- Joins the left end of a gantry's bridge to the saddle that moves it. This foot alone places the bridge, which is turned square about one pin before tightening.
- Datum: middle of the saddle's top; X toward the other foot, Y rearward along the travel.
- Saddle: 165 mm in X, 200 mm in Y. M6 threads at X ±25, Y ±75; hole for a 6 mm pin, 7 mm deep, at X 35, Y 0.
- Bridge plate: stands upright on the foot from Y −50 to −37.5, with M6 threads in its lower edge at X ±20.
- Two gussets behind it, 12.5 mm thick, at X −38 and 56.25, reaching Y 81.5; 6.6 mm holes at Y −10.5 and 74.5.
- Load: at most 3.3 kN along Y when dampers stop the bridge.
- The bridge must come off its pin without prying.
- 60 a year.

A rigid foot that still lets the bridge be squared needs one tight hole and several loose ones. The plate is milled from 6061-T6 and anodised, 125 × 175 × 12.5 mm, which carries both gussets in full.

The pin is pressed 10 mm deep at X 35. If it took the whole stop alone, it would bear on the plate with 3,300 / (6 × 10) = 55 MPa on average, and on the saddle, which it enters by only 6 mm, with 3,300 / (6 × 6) = 92 MPa; the clamped screws share the load. The four M6 saddle screws stand in 7 mm holes. Their 0.5 mm of play, up to 96 mm from the pin, allows about 0.3° of turn.

The bridge plate is screwed on from below. Those heads would foul the saddle, so they are sunk 7 mm, with 5.5 mm of plate left under them. The gussets' screws go into threads in the plate.

Three more M6 threads take jacking screws, which lift the bridge off its pin. A gusset occupies the fourth corner.

CAD program (build123d, mm):

```python
"""Left foot plate."""

from functools import cache
from build123d import *

DOWEL_FIT = 0.02  # a dowel's hole is reamed so much under its size in one piece, and over it in the other
BASE_W = 125
SIDE = BASE_W / 2
GRID = 25  # table holes M6 at 25
DOWEL_Y = 35
STAGE_X = 360
PLATE_T, FOOT_L = 12.5, 175
FOOT_SCREWS = [(x, y) for x in (-GRID, GRID) for y in (-3 * GRID, 3 * GRID)]
FOOT_DOWEL_AT, FOOT_HOLE = (DOWEL_Y, 0), 7
BRIDGE_FRONT = -50
BRIDGE_MID, BRIDGE_BACK = BRIDGE_FRONT + PLATE_T / 2, BRIDGE_FRONT + PLATE_T
SOLE_SCREW_X, M6_SINK = (-20, 20), 7
GUSSET_X = (STAGE_X - SIDE + PLATE_T / 2, 398)
GUSSET_FOOT_Y = (27, 112)
CLEAR = {2.5: 2.7, 3: 3.4, 4: 4.5, 5: 5.5, 6: 6.6}
COUNTERBORE = {3: 6.5, 4: 8, 5: 10, 6: 11}
BOTH = (-1, 1)
UP = (0, 0, 1)
DOWN = (0, 0, -1)
STANDING = (Align.CENTER, Align.CENTER, Align.MIN)


def facing(way, points):
    """Places at the points, with their z along way."""
    return [Location(Plane(p, z_dir=way)) for p in points]


@cache
def turned(*outline):
    """A solid of (radius, z) corners about z."""
    with BuildPart() as part:
        with BuildSketch(Plane.XZ):
            Polygon((0, outline[0][1]), *[c for c in outline if c[0]], (0, outline[-1][1]), align=None)
        revolve(axis=Axis.Z)
    return part.part


def bore(face, points, *outline, mode=Mode.SUBTRACT):
    shape = turned(*outline)
    with Locations(*facing(face, points)):
        add(shape, mode=mode)


def drill(face, points, d, depth, blind=False):
    """Holes in the face that looks along `face`; a blind one ends in the drill's point."""
    bore(face, points, (d / 2, 0), (d / 2, -depth), (0, -depth - 0.3 * d * blind))


def counterbore(face, points, d, sink, depth):
    bore(face, points, (COUNTERBORE[d] / 2, 0), (COUNTERBORE[d] / 2, -sink), (CLEAR[d] / 2, -sink), (CLEAR[d] / 2, -depth))


CORNERS = [(e, s) for s in BOTH for e in BOTH]


def make_right_foot_plate():
    with BuildPart() as part:
        Box(BASE_W, FOOT_L, PLATE_T, align=STANDING)
        drill(UP, [(*p, PLATE_T) for p in FOOT_SCREWS], FOOT_HOLE, PLATE_T)
        drill(UP, [(e * DOWEL_Y, s * 3 * GRID, PLATE_T) for e, s in CORNERS[:3]], 6, PLATE_T)  # three jacking threads lift it off the saddle
        drill(UP, [(x - STAGE_X, BRIDGE_BACK + y, PLATE_T) for x in GUSSET_X for y in GUSSET_FOOT_Y], 6, PLATE_T)
        counterbore(DOWN, [(x, BRIDGE_MID, 0) for x in SOLE_SCREW_X], 6, M6_SINK, PLATE_T)
    return part.part


right = make_right_foot_plate()
with BuildPart() as part:
    mirror(right, about=Plane.YZ)
    drill(UP, [(*FOOT_DOWEL_AT, PLATE_T)], 6 - DOWEL_FIT, PLATE_T)

result = part.part
```
